A laboratory instrument needs 300 right-hand side walls a year, each joining its floor at z = 12 mm, a rear panel at x = 3.5, a bulkhead at x = 73, a guard at x = 285 and a top sheet at z = 484, with x from the rear and z from the bench. The wall's inner face lies at y = 306, just outside a rocking bed that ends at y = 304.8 and turns about x = 232, z = 195 in a 10 mm bush held by a plate on the wall's outside; a 6 mm lock bolt passes at x = 241.9, z = 168.1 with up to 60 N across it, a 5 mm sensor at x = 214, z = 186, and a rubber stop stands at x = 232, z = 159. A 16 mm solenoid at x = 229, z = 262.5 arrives from the front with its bay and sticks out to y = 315.5, leads and hands must pass near x = 140, and an outer cover leaves room to y = 338.

The loads are small and the openings many, so the wall is one 2 mm galvanised sheet, laser-cut and bent. Flanges at foot and top turn outward, away from the bed; the rear one turns inward and lies against the rear panel. Each is 20 mm wide.

The solenoid comes in from the front, so its opening is a slot through the front edge, 22 mm high and running back to x = 217. That leaves 3 mm above and below it.

The pivot hole is 10.2 mm: it clears the bush, which the outer plate locates. Three countersunk holes keep that plate's screws flush on the bed's side. The bolt and the sensor pass through 7 mm holes.

Two openings, 82 x 132 and 82 x 82 mm, let leads and hands through at x = 140. Screws get clinch nuts, because M4 thread in 2 mm sheet would be too short; the 5.4 mm holes for them are laser-cut with the rest of the blank, before it is bent.

CAD program (OpenSCAD, mm):

```openscad
// Right frame.

$fn = 96;

COVER_T = 1.5;
T = 2;  // sheet
SETBACK = 2 * T;  // from the outside corner to the start of a bend
CLINCH_M4 = 5.4;
BASE_Z = 12;  // top of the base
REAR_X = COVER_T + T;  // inside of the rear panel
PANEL_X = 86;  // wet side of the bulkhead
// inside of the side frames
FRAME_Y = 306;
FRAME_FRONT = 296;
FRAME_TOP = 484;
FRAME_FOOT_SCREWS = [for (x = [30, 140, 250]) [x, FRAME_Y + 13]];
FRAME_TOP_SCREWS = [for (x = [232, 278]) [x, FRAME_Y + 13]];
// z and height, in the side frames
SERVICE_X = 140;
SERVICE_W = 82;
SERVICE_OPENINGS = [[385, 132], [90, 82]];
FRAME_REAR_SCREWS = [for (z = [60, 260, 460]) [FRAME_Y - 11, z]];
FRAME_PANEL_SCREWS = [for (z = [60, 260, 460]) [PANEL_X - 13, z]];
// the bed's pivot and swing; on the bed, u runs forward and w up from the pivot
BED_X = 232;
BED_Z = 195;
ROCK = 45;
BED_FLOOR = -20;
LOCK_HOLE = [26, -12];
LEVEL_HOLE = [-18, -9];
PIVOT_SCREWS = [[-15, 10], [15, 10], [-15, -24]];
BUFFER_Z = (BED_FLOOR - 5) / cos(ROCK + 1);
CASSETTE_U = -3;
FINGER_X = BED_X + CASSETTE_U;
FINGER_TOP = 266;
FINGER_T = 7;
FINGER_Z = FINGER_TOP - FINGER_T / 2;
GUARD_SCREWS = [for (z = [165, 235, 350]) [FRAME_FRONT - 11, z]];

inner = FRAME_Y;
outer = FRAME_Y + T;
eps = 0.01;

function shifted(points, by) = [for (p = points) p + by];

// (x, z) of a point on the bed while it is tilted for piercing.
function tilted(p) = [
    BED_X + p[0] * cos(ROCK) + p[1] * sin(ROCK),
    BED_Z - p[0] * sin(ROCK) + p[1] * cos(ROCK)
];

// A cutter along an axis. Its profile's coordinates are (y, z), (x, z) or (x, y).
module through(axis, start, end) {
    at = axis == "x" ? [start - eps, 0, 0]
       : axis == "y" ? [0, end + eps, 0]
       : [0, 0, start - eps];
    turn = axis == "x" ? [90, 0, 90]
         : axis == "y" ? [90, 0, 0]
         : [0, 0, 0];
    translate(at) rotate(turn)
        linear_extrude(end - start + 2 * eps) children();
}

module holes(axis, start, end, d, centres) {
    through(axis, start, end)
        for (p = centres) translate(p) circle(d = d);
}

module windows(axis, start, end, size, centres, radius) {
    through(axis, start, end)
        for (p = centres) translate(p)
            offset(r = radius)
                square([size[0] - 2 * radius, size[1] - 2 * radius], center = true);
}

// A right-angled bend of inside radius t, and its flange. The outside corner runs
// along z; x points into the sheet that carries it, y up the flange.
module flange(length, height, t = T) {
    lap = 1;  // into the sheet
    linear_extrude(length)
        polygon(concat(
            [[0, height]],
            [for (a = [180:3.75:270]) [2 * t + 2 * t * cos(a), 2 * t + 2 * t * sin(a)]],
            [[2 * t + lap, 0], [2 * t + lap, t]],
            [for (a = [270:-3.75:180]) [2 * t + t * cos(a), 2 * t + t * sin(a)]],
            [[t, height]]
        ));
}

// A 90 degree countersunk hole through the sheet, sunk from the inside.
module countersunk(x, z, r, sink_r) {
    translate([x, inner, z]) rotate([-90, 0, 0]) translate([0, 0, -eps]) {
        cylinder(r = r, h = T + 2 * eps);
        cylinder(r1 = sink_r + eps, r2 = 0, h = sink_r + eps);
    }
}

difference() {
    union() {
        translate([REAR_X + SETBACK, inner, BASE_Z + SETBACK])
            cube([FRAME_FRONT - REAR_X - SETBACK, T, FRAME_TOP - BASE_Z - 2 * SETBACK]);
        // foot
        translate([260, inner, BASE_Z]) rotate([0, -90, 0]) flange(260 - 14, 20);
        // top
        translate([220, inner, FRAME_TOP]) rotate([0, 90, 0]) flange(290 - 220, 20);
        // rear
        translate([REAR_X, outer, FRAME_TOP - 10]) rotate([180, 0, 0])
            flange(FRAME_TOP - 10 - 36, 20);
    }

    for (o = SERVICE_OPENINGS)
        windows("y", inner, outer, [SERVICE_W, o[1]], [[SERVICE_X, o[0]]], 9);
    holes("y", inner, outer, 4.5, concat(FRAME_PANEL_SCREWS, GUARD_SCREWS));
    holes("y", inner, outer, CLINCH_M4, [[BED_X, BED_Z + BUFFER_Z]]);
    for (p = shifted(PIVOT_SCREWS, [BED_X, BED_Z]))
        countersunk(p[0], p[1], 1.7, 3.45);
    holes("y", inner, outer, 10.2, [[BED_X, BED_Z]]);
    // a finger's solenoid slides in here
    windows("y", inner, outer, [2 * (FRAME_FRONT - FINGER_X + 12), 22], [[FRAME_FRONT, FINGER_Z]], 9);
    // lock pin and level sensor
    holes("y", inner, outer, 7, [tilted(LOCK_HOLE), LEVEL_HOLE + [BED_X, BED_Z]]);
    holes("z", BASE_Z, BASE_Z + T, 4.5, FRAME_FOOT_SCREWS);
    holes("z", FRAME_TOP - T, FRAME_TOP, CLINCH_M4, FRAME_TOP_SCREWS);
    holes("x", REAR_X, REAR_X + T, CLINCH_M4, FRAME_REAR_SCREWS);
}
```
